The barrel guides a lifting column and hangs in a frame on two rocking pins. z starts on the lift base's top face; x points to the rear.

- Pins: on the x axis at z 43, in bushes of 23 mm outside, 10 mm deep, with 1.5 mm flanges. The frame's inner faces are at x ±46.
- Base: four M6 holes at x ±38, y ±31. Hollow dowels of 8 mm stand 3 mm out of it round two of the screws, at (38, 31) and (-38, -31). An 84 mm gear turns at z 1 to 11 and meshes toward the front.
- Column: 60 mm, in a bush 65 mm outside and 12 long. Its 63.9 mm nut flange, top face at z 19.5 to 69.5, needs an upper stop.
- Key: lugs 14 mm wide reach y ±36.5 and rise to z 81.5.
- Encoder's cable: 3 mm, leaves the column through the key's slot on the -y side and rises to z 86.
- Small parts: a lift sensor on the +y face, with two M3 screws at x ±15, z 19, and a cable clip on the -y face, with one M3 screw at x 35, z 54.
- Limits: y ±44 at pin height, z 103. A rubber boot needs a 72 mm collar above z 90.

The base pulls down with 9.8 kN, and with up to 16 kN when the lift drives against the upper stop. At full lift the column presses the bush sideways with 5.1 kN and its nut flange presses the bore with 6.7 kN. Each lug bears 2.9 kN. 200 a year.

The guiding bores share one axis, so the barrel is turned and bored from hollow ductile iron bar, then milled. At 200 a year a casting pattern would save little.

The lower block is cut to 88.8 x 74 mm. With the bush flanges, that leaves 0.1 mm to the frame at each end. The foot is opened to 86 mm and cut away to four legs 12 mm high, which lets the gears mesh. Each leg's M6 thread takes 9.8 / 4 = 2.5 kN, and 16 / 4 = 4 kN at the upper stop.

The 64 mm bore guides the nut's flange and ends at z 69.7, which is the upper stop. The bush sits at the very top, z 90 to 102, for the longest guided length.

The key's slots must be open to the foot, so they split the barrel. They end at z 87, 3 mm under the bush's seat. Over each slot, that 3 mm of the neck, which the flats leave 6.75 mm thick, and the seat's own 3.5 mm wall tie both halves together: 3 x 6.75 + 12 x 3.5 = 62 mm². If the two ties took the whole 6.7 kN, the pull would be 6,700 / (2 x 62) = 54 MPa, with some bending on top; ductile iron yields at about 250 MPa.

The model, in build123d:

```python
"""Barrel. Guides the column in its bush and the nut's flange in its bore, whose end is the upper stop. It rocks on the two pins, and the lift base hangs from its four legs."""

import math
from build123d import *

PITCH = {2.5: 0.45, 3: 0.5, 4: 0.7, 5: 0.8, 6: 1, 8: 1.25}
TAP_DRILL = {2.5: 2.05, 3: 2.5, 4: 3.3, 5: 4.2, 6: 5, 8: 6.8}
DRILL_POINT, LEAD_IN = 140, 0.5
WHEEL_D = 160
AXLE_Z = WHEEL_D / 2
STROKE = 50
ROCK_BUSH = (20, 23, 11.5, 30, 1.5)  # bore, outside, length, flange, flange thickness
BASE_Z, BASE_T = 24, 13
DECK_Z = BASE_Z + BASE_T
BARREL_D, BARREL_X, BARREL_Y, BARREL_BLOCK_H = 113, 88.8, 74, 59
BARREL_NECK_D, BARREL_NECK_H, BARREL_COLLAR_D, BARREL_H, BARREL_BORE, BARREL_THROAT = 80, 90, 72, 102, 64, 60.5
GUIDE_BUSH = (60, 65, 12)  # wrapped bush with the diameters of ISO 3547, bought cut to length
KEY_SLOT_L = 87  # clears the key and the encoder's cable at the upper stop, and ends 3 mm under the bush's seat
LEG_H, LEG_FROM, LEG_SCREW, GEAR_ROOM_D = 12, (28, 22), (38, 31), 86
SLEEVE, SLEEVE_IN_BASE = (6.4, 8, 5), 2  # hollow dowels round two leg screws
COLUMN_Z = 56.5
OVERTRAVEL = 0.2
KEY_W = 14
SLOT_CORNER_R = 4.5
LOOP_W = 28
CLIP_REACH = 7
CLIP_Z = 91
CLIP_SCREW = (LOOP_W + CLIP_REACH, CLIP_Z)
SENSOR_SCREW = (15, 56)


def corners(x, y):
    return [(x, y), (-x, y), (-x, -y), (x, -y)]


def both(y, z):
    return [(-y, z), (y, z)]


def at(points, z, flip=False):
    """Places on the level z, with their own z up or, flipped, down."""
    return [Pos(x, y, z) * Rot(180 * flip, 0, 0) for x, y in points]


LEG_HOLES = corners(*LEG_SCREW)


def outline(points, plane=Plane.XY):
    """A closed sketch through (x, y) or, with a corner radius, (x, y, r)."""
    if sum(a[0] * b[1] - b[0] * a[1] for a, b in zip(points, points[1:] + points[:1])) < 0:
        points = points[::-1]
    with BuildSketch(plane) as sketch:
        Polygon(*[p[:2] for p in points], align=None)
        for x, y, r in (p for p in points if len(p) > 2):
            fillet(sketch.vertices().sort_by_distance((x, y, 0))[0], r)
    return sketch.sketch


def half_section(profile):
    """The sketch of a turned piece, from (diameter, z)."""
    return outline([(d / 2, *rest) for d, *rest in profile], Plane.XZ)


def chamfered(*points):
    """A profile of (diameter, z); a third figure breaks that corner."""
    out = []
    for k, (d, z, *size) in enumerate(points):
        for other in (points[k - 1], points[(k + 1) % len(points)]) if size else ():
            share = size[0] / math.hypot((other[0] - d) / 2, other[1] - z)
            out.append((d + (other[0] - d) * share, z + (other[1] - z) * share))
        if not size:
            out.append((d, z))
    return out


def drill_depth(size, thread):
    return thread + 2 * PITCH[size]


def point_length(d):
    return d / 2 / math.tan(math.radians(DRILL_POINT / 2))


def blind_hole(d, depth, drill, drilled):
    """The room of a hole that enters at z = 0 toward -z: finished to d, and drilled on to a point."""
    with BuildPart() as room:
        steps = [(d, -depth), (drill, -depth)] if drill < d else []
        revolve(half_section([(0, 0), (d, 0), *steps, (drill, -drilled), (0, -drilled - point_length(drill))]), Axis.Z)
    return room.part


def tap_holes(places, size, thread):
    room = blind_hole(size, thread, TAP_DRILL[size], drill_depth(size, thread))
    add([place * room for place in places], mode=Mode.SUBTRACT)


def block(x, y, z, mode=Mode.ADD):
    """A box between the limits given for each axis."""
    add(Solid.make_box(*(abs(b - a) for a, b in (x, y, z)), Plane((min(x), min(y), min(z)))), mode=mode)


BARREL_STEP, GUIDE_BUSH_AT = COLUMN_Z + STROKE + OVERTRAVEL - DECK_Z, BARREL_H - GUIDE_BUSH[2]
BARREL_PROFILE = chamfered(
    (GEAR_ROOM_D, 0), (BARREL_D, 0), (BARREL_D, BARREL_BLOCK_H, 1), (BARREL_NECK_D, BARREL_BLOCK_H), (BARREL_NECK_D, BARREL_NECK_H), (BARREL_COLLAR_D, BARREL_NECK_H),
    (BARREL_COLLAR_D, BARREL_H, LEAD_IN), (GUIDE_BUSH[1], BARREL_H, LEAD_IN), (GUIDE_BUSH[1], GUIDE_BUSH_AT), (BARREL_THROAT, GUIDE_BUSH_AT),
    (BARREL_THROAT, BARREL_STEP), (BARREL_BORE, BARREL_STEP), (BARREL_BORE, LEG_H, LEAD_IN), (GEAR_ROOM_D, LEG_H))
KEY_SLOT_W, BUSH_SEAT_DEPTH, LEG_THREAD, SENSOR_THREAD = KEY_W + 0.08, 10.5, 15, 5


def key_slot():
    """Open to the foot; x is across the slot and y is the height."""
    with BuildSketch() as sketch:
        RectangleRounded(KEY_SLOT_W, KEY_SLOT_L, SLOT_CORNER_R, align=(Align.CENTER, Align.MIN))
    return sketch.sketch


with BuildPart() as barrel:
    revolve(half_section(BARREL_PROFILE), Axis.Z)
    block((-BARREL_X / 2, BARREL_X / 2), (-BARREL_Y / 2, BARREL_Y / 2), (0, BARREL_H), Mode.INTERSECT)
    block((-LEG_FROM[0], LEG_FROM[0]), (-BARREL_Y, BARREL_Y), (0, LEG_H), Mode.SUBTRACT)
    block((-BARREL_X, BARREL_X), (-LEG_FROM[1], LEG_FROM[1]), (0, LEG_H), Mode.SUBTRACT)
    extrude(Plane.XZ * key_slot(), BARREL_Y, both=True, mode=Mode.SUBTRACT)
    with Locations(*[Pos(side * BARREL_X / 2, 0, AXLE_Z - DECK_Z) * Rot(0, 90, 0) for side in (-1, 1)]):
        Hole(ROCK_BUSH[1] / 2, BUSH_SEAT_DEPTH)
    tap_holes(at(LEG_HOLES, 0, flip=True), 6, LEG_THREAD)
    with Locations(*LEG_HOLES[::2]):
        Hole(SLEEVE[1] / 2, SLEEVE[2] - SLEEVE_IN_BASE + 0.5)
    tap_holes([Pos(x, BARREL_Y / 2, z - DECK_Z) * Rot(-90, 0, 0) for x, z in both(*SENSOR_SCREW)], 3, SENSOR_THREAD)
    tap_holes([Pos(CLIP_SCREW[0], -BARREL_Y / 2, CLIP_SCREW[1] - DECK_Z) * Rot(90, 0, 0)], 3, SENSOR_THREAD)

result = barrel.part
```
